- Closes the left side of a dryer's cabinet and comes off for service with the top shroud in place. 40 a year.
- Datum: y back from the shroud's front, z up from the floor, depth inward from this panel's outer face; mm.
- Shroud: overhangs by 9; its skirt ends at z 805.
- Front panel: face at y 9, corner radius 3. Its side flange lies directly inside this panel; both share M6 screws into the post at y 40, z 160 and 770.
- Rear post: depth 4.5 to 34.5, rear face y 802.5. Rear panels lie at y 805.5 and share M6 screws with this panel at depth 19.5, z 160, 650, 725 and 780.
- Floor plate: underside z 100, M4 threads at depth 19.5, y 200 and 580.
- Castor plates under it: y 41.5 to 118.5 and 671.5 to 748.5.
- An earth lead must reach the panel's inside near the rear post, about z 280.

This is a large cover that carries hardly any load, so I make it from 1.5 mm DC01, laser-cut and bent. Forty a year don't pay for a press tool.

The face runs from y 12, where the front panel's corner radius ends, to the rear. Its top is at z 804, 1 mm under the shroud's skirt, so the panel comes away without lifting the shroud.

A 34 mm flange at the rear goes round the post, and the rear panels bear on it. One set of screws holds both. At the bottom a 30 mm flange lies under the floor plate. It runs only from y 155 to 625, because castor plates lie beyond both ends, and small reliefs at its ends keep the bend from tearing the sheet. Its 5.5 mm holes give the M4 screws some play.

The rear post covers the flange's inner side, so an earth tab would have no room there. A 30 mm high ear reaches 34 mm further inward, past the post, and carries it.

The model, in FreeCAD:

```python
"""Left panel."""

import math

import FreeCAD as App
import Part
from FreeCAD import Vector

M6 = (6, 1)
CLEAR = {M6: 6.6}
WIDTH, DEPTH = 504, 816
SKIRT_Z = 805
SHEET = 1.5  # all sheet is bent to an inside radius of its thickness
BEND_RELIEF = (2, 4)
OVERHANG = 9
SIDE_X, FRONT_Y, REAR_Y = WIDTH / 2 - OVERHANG, OVERHANG, DEPTH - OVERHANG
FLOOR_Z = 100
PANEL_Z = FLOOR_Z - SHEET
SIDE_TOP = SKIRT_Z - 1
REAR_FLANGE = 34
SILL_W, SILL_Y, SILL_SCREW_Y, SILL_HOLE = 30, (155, 625), (200, 580), 5.5  # the side panels' flange under the floor plate, between the castors
EAR_X, EAR_Z, EAR_W, EAR_R = 190, 280, 30, 3  # carries a side panel's earth tab
FRONT_SCREW_Z = (160, 770)
SERVICE_SCREW_Z = (160, 650)
MAINS_SCREW_Z = (725, 780)
BOX = 30
RIVET_HEAD = 1.5
FRAME_X = SIDE_X - 2 * SHEET - RIVET_HEAD
FRAME_FRONT = 25
POST_X = FRAME_X - BOX / 2
POST_Y = FRAME_FRONT + BOX / 2
RIGHT = Vector(1, 0, 0)
BACK = Vector(0, 1, 0)
UP = Vector(0, 0, 1)


def folded(start, corner, end, t, sweep):
    """Sheet bent square at the corner; the metal lies inside the bend."""
    u = (start - corner).normalize()
    v = (end - corner).normalize()
    centre = corner + (u + v) * (2 * t)
    middle = (u + v) * (t / math.sqrt(2))
    near_a, near_b = centre - v * (2 * t), centre - u * (2 * t)
    far_a, far_b = centre - v * t, centre - u * t
    section = Part.Wire([
        Part.makeLine(start, near_a),
        Part.Arc(near_a, centre - middle * 2, near_b).toShape(),
        Part.makeLine(near_b, end),
        Part.makeLine(end, end + u * t),
        Part.makeLine(end + u * t, far_b),
        Part.Arc(far_b, centre - middle, far_a).toShape(),
        Part.makeLine(far_a, start + v * t),
        Part.makeLine(start + v * t, start),
    ])
    return Part.Face(section).extrude(sweep)


def side_panel():
    """The right-hand blank: its face on x = 0, its lower edge on z = 0."""
    back, (relief, rise), sill = REAR_Y - SHEET, BEND_RELIEF, SILL_Y[1] - SILL_Y[0]
    ear = SIDE_X - REAR_FLANGE - EAR_X + EAR_W / 2

    panel = folded(Vector(0, FRONT_Y + 2 * SHEET, 0), Vector(0, back, 0), Vector(-REAR_FLANGE, back, 0),
                   SHEET, UP * (SIDE_TOP - PANEL_Z))
    panel = panel.cut(Part.makeBox(2 * SHEET, sill + 2 * relief, rise, Vector(-SHEET, SILL_Y[0] - relief, 0)))

    flange = folded(Vector(-SILL_W, SILL_Y[0], 0), Vector(0, SILL_Y[0], 0), Vector(0, SILL_Y[0], rise),
                    SHEET, BACK * sill)

    ear_end = -REAR_FLANGE - ear
    tab = Part.makeBox(ear, SHEET, EAR_W, Vector(ear_end, back - SHEET, EAR_Z - PANEL_Z - EAR_W / 2))
    corners = [e for e in tab.Edges if e.CenterOfMass.x < ear_end + 0.01 and e.Length < 2 * SHEET]
    tab = tab.makeFillet(EAR_R, corners)

    panel = panel.multiFuse([flange, tab]).removeSplitter()

    r = CLEAR[M6] / 2
    holes = [Part.makeCylinder(SILL_HOLE / 2, 40, Vector(POST_X - SIDE_X, y, -20), UP) for y in SILL_SCREW_Y]
    holes += [Part.makeCylinder(r, 3 * SHEET, Vector(-2 * SHEET, POST_Y, z - PANEL_Z), RIGHT)
              for z in FRONT_SCREW_Z]
    holes += [Part.makeCylinder(r, 3 * SHEET, Vector(POST_X - SIDE_X, back - 2 * SHEET, z - PANEL_Z), BACK)
              for z in SERVICE_SCREW_Z + MAINS_SCREW_Z]
    return panel.cut(holes)


result = side_panel().mirror(Vector(0, 0, 0), RIGHT)
Part.show(result)
```
